The rod of this air cylinder slides and turns. At its front it needs a guide that turns with it, so that the piston can press on its front cushion without braking the rotation. Distances run forward from the cushion's front face.

- Rod: 20 mm, running in a bought liner 20 x 22 x 30 mm.
- Bearing: 25 x 37 x 10 mm, from 18 to 28 mm. Its outer ring starts at 28.9 mm diameter and is held in the cap.
- Cushion: a soft ring, 30 mm outside and 23 mm inside, with a recess that snaps over a 24.2 mm bead.
- Surroundings: a 32 mm bore as far as 7 mm, through which the cylinder's air must pass. Beyond 30 mm the cap's bore narrows to 26 mm, and it ends at 44 mm.
- Loads: 2 kN forward from the piston, about 400 N sideways from the rod.
- Moist air at 8 bar. Quantity: 600 a year.

All its surfaces are round, so the sleeve is turned in one piece. Stainless steel 303 cuts well and needs no coating against moist air.

The rear part is 30 mm across. In the 32 mm bore that leaves 1 mm all round for the air. It ends in a shoulder at 18 mm, which carries the 2 kN into the bearing's inner ring. The shoulder tapers to 28 mm so that it can't touch the standing outer ring.

The bearing sits on a 25.006 mm journal, slightly tight. A snap ring in front keeps it on when the load is backward.

The liner is pressed in from the front, from 13 to 43 mm, so it lies under the bearing and reaches beyond it toward the tool. Only 1.5 mm of steel lies between the two. A liner about 0.045 mm oversize widens the journal there by about 0.01 mm, which on a finished journal would make the bearing's seat twice as tight as meant. So the journal is first turned to 25.2 mm, and gets its last cut to 25.006 mm once the liner is in. The program draws it after that cut. Behind the liner the bore is 20.6 mm and stays clear of the rod. In front of the bearing the outside drops to 24.8 mm, 0.6 mm clear of the cap. A short spigot with a bead holds the cushion.

CAD program (build123d, mm):

```python
"""Front sleeve."""

from build123d import *

STROKE = 80
SHAFT_D = 25
THRUST_W = 10  # width of the bearing, a 3805, double row, angular contact
SHOULDER_D = 28
CENTRING_D = 30
DAMPER_BORE, DAMPER_T, DAMPER_SPIGOT, NECK_L, BEAD_D = 23, 8, 2, 1.2, 24.2
ROD_D = 20
PISTON_L = 28
LINER_D, LINER_L = 22, 30
PISTON_AT = 11
SLEEVE_AT = PISTON_AT + PISTON_L + STROKE + DAMPER_T
CAP_BEARING_AT = 145


def half_section(outside, inside=None, rounded=()):
    """The half section between two profiles, both with z rising; rounded: (diameter, z, radius) of filleted corners."""
    inside = inside or [(0, outside[0][1]), (0, outside[-1][1])]
    with BuildSketch(Plane.XZ) as half:
        Polygon(*[(d / 2, z) for d, z in [*outside, *inside[::-1]]], align=None)
        for d, z, radius in rounded:
            fillet(half.vertices().sort_by_distance((d / 2, z))[0], radius)
    return half.sketch


def tube(outer, inner, start, end):
    return half_section([(outer, start), (outer, end)], [(inner, start), (inner, end)])


JOURNAL_D = SHAFT_D + 0.006  # k5, after the last cut, which is made with the liner in; turned to 25.2 before
SPIGOT_D = DAMPER_BORE + 0.3
SPIGOT = [(SPIGOT_D, 0), (SPIGOT_D, NECK_L), (BEAD_D, NECK_L), (BEAD_D, NECK_L + 0.2), (DAMPER_BORE - 0.2, DAMPER_SPIGOT)]  # a damping ring snaps over its bead
SLEEVE_SHOULDER, SLEEVE_L, SLEEVE_BORE = CAP_BEARING_AT - SLEEVE_AT, 43, ROD_D + 0.6
SLEEVE_GROOVE = (SHAFT_D - 0.7, SLEEVE_SHOULDER + THRUST_W, SLEEVE_SHOULDER + THRUST_W + 1.3)  # for a snap ring SW 25
SLEEVE_REAR = [(CENTRING_D - 0.6, 0), (CENTRING_D, 0.3)]
SLEEVE_FRONT = [(CENTRING_D, SLEEVE_SHOULDER - 1), (SHOULDER_D, SLEEVE_SHOULDER), (JOURNAL_D, SLEEVE_SHOULDER), (JOURNAL_D, SLEEVE_GROOVE[2] + 1.5), (SHAFT_D - 0.2, SLEEVE_GROOVE[2] + 2.5),
                (SHAFT_D - 0.2, SLEEVE_L - 0.8), (SHAFT_D - 1.2, SLEEVE_L)]
SLEEVE_IN = [(SLEEVE_BORE, -DAMPER_SPIGOT), (SLEEVE_BORE, SLEEVE_L - LINER_L), (LINER_D, SLEEVE_L - LINER_L), (LINER_D, SLEEVE_L - 0.5), (LINER_D + 0.6, SLEEVE_L)]

with BuildPart() as sleeve:
    revolve(half_section([(d, -z) for d, z in SPIGOT[::-1]] + SLEEVE_REAR + SLEEVE_FRONT, SLEEVE_IN), Axis.Z)
    revolve(tube(CENTRING_D, *SLEEVE_GROOVE), Axis.Z, mode=Mode.SUBTRACT)

result = sleeve.part
```
